This is the top or bottom member of the wide fence panels round a pallet changer.

Background: a panel is a welded frame, 1,650 mm wide overall, covered with 25 mm steel mesh of 3 mm wire. The mesh weighs about 13 kg and is welded to the frame's outer face.

Needed:
1. Close the frame between two uprights of 30 mm square tube, whose ends are cut at 45°.
2. Give the mesh a flat face, level with that of the uprights.
3. Leave no open tube ends at the corners.
4. Keep the panel light enough for two people to lift away.

Two panels per machine use four of these, so 160 a year. The fence stands indoors and is coated after welding.

Square tube of 30 × 30 × 2 mm in S235 puts the mesh face level with the uprights without any packing. It weighs under 2 kg per metre, and half of a 13 kg mesh hardly loads it.

Both ends are mitred at 45° to meet the uprights. That shuts the tube at each corner, so no caps are needed, and the weld can run round the joint. The long side is 1,650 mm, the full width of the panel; on the centre line the length is 1,620 mm.

The rail has no holes, since nothing is screwed to it. Top and bottom use the same piece, turned over. Sawing from stock lengths suits the quantity.

The part in CadQuery (millimetres):

```python
"""Long rail."""

import math
import cadquery as cq

w, h, wall = 30, 30, 2
LONG_PANEL = 1650
length = LONG_PANEL - w  # centre-line length
mitre = 45  # degrees
corner_radius = 2 * wall

stock = length + 4 * w
bore = (
    cq.Workplane("XY")
    .box(w - 2 * wall, h - 2 * wall, stock)
    .edges("|Z")
    .fillet(corner_radius - wall)
)
tube = cq.Workplane("XY").box(w, h, stock).edges("|Z").fillet(corner_radius).cut(bore)

rise = w * math.tan(math.radians(mitre))
mitred = (
    cq.Workplane("XZ")
    .polyline([
        (-w, -length / 2 + rise),
        (w, -length / 2 - rise),
        (w, length / 2 + rise),
        (-w, length / 2 - rise),
    ])
    .close()
    .extrude(h, both=True)
)

result = tube.intersect(mitred)
```
